A robot's slew motor is taken out sideways through an opening in its round base. This part shuts that opening against dust and pellets.

- The base is a steel drum, 280 mm outside radius, 10 mm wall, standing on a floor plate and welded to it. The plate reaches 10 mm further in than the wall.
- The opening spans 30° and runs from 8 to 186 mm above the floor plate.
- Upright ribs, 12 mm thick, are welded to the drum 20° to each side of the opening's middle.
- The deck above the drum begins at 225 mm.
- It carries no load but must stand a kick, and one fitter with a hand tool must be able to remove it.
- Needed: 100 a year.

A bent sheet is enough here, as it only has to stand a kick. I take 2 mm DC01, laser-cut and rolled to the drum's 280 mm radius so that it lies close all round.

The width is decided by the ribs. Their faces stand about 18.8° from the middle; a cover of 36° ends at 18° and leaves nearly 4 mm each side. That still laps the opening by 3°, or 15 mm. In height it is 200 mm and sits 2 mm above the floor plate, so it laps 6 mm below and 16 mm above.

These gaps have no room for the base's usual welds. An outside fillet with a 5 mm leg would stand out 3 mm behind the cover's lower edge and about 1 mm behind its ends, and hold it off the drum. So I ask the base's designer to weld the drum to the floor plate from the inside only between these two ribs, with a 5 mm fillet on the plate's 10 mm ledge, and each of the two ribs to the drum only on the side away from the cover. The inside fillet ends 3 mm below the opening, out of the motor's way.

Four M6 button screws go into the drum at 16.6° to each side, in the strip between opening and rib. Their holes in the cover are 6.6 mm, and the 10 mm wall gives them full threads without nuts.

The model, in CadQuery:

```python
"""Service cover. z = 0 is its lower edge, 2 mm above the floor plate; z is the drum's axis, and x points through the opening's middle."""

import cadquery as cq

CLEAR = {3: 3.4, 4: 4.5, 5: 5.5, 6: 6.6, 8: 9, 10: 11, 12: 13.5, 16: 17.5}


def both(size, middle=0):
    return (middle - size, middle + size)


DRUM_D = 560
COVER_ARC = 36  # between two ribs, where the drum's outside is kept free of weld beads
COVER_H = 200
COVER_BOLTS = [(0, z) for z in (40, 160)]
SHEET = 2

cover = (
    cq.Workplane("XZ")
    .moveTo(DRUM_D / 2, 0)
    .rect(SHEET, COVER_H, centered=False)
    .revolve(COVER_ARC, (0, 0, 0), (0, 1, 0))
    .rotate((0, 0, 0), (0, 0, 1), -COVER_ARC / 2)
)

drills = (
    cq.Workplane("YZ", origin=(DRUM_D / 2 + SHEET, 0, 0))
    .pushPoints(COVER_BOLTS)
    .circle(CLEAR[6] / 2)
    .extrude(-(SHEET + 1))
)
for a in both(16.6):
    cover = cover.cut(drills.rotate((0, 0, 0), (0, 0, 1), a))

result = cover
```
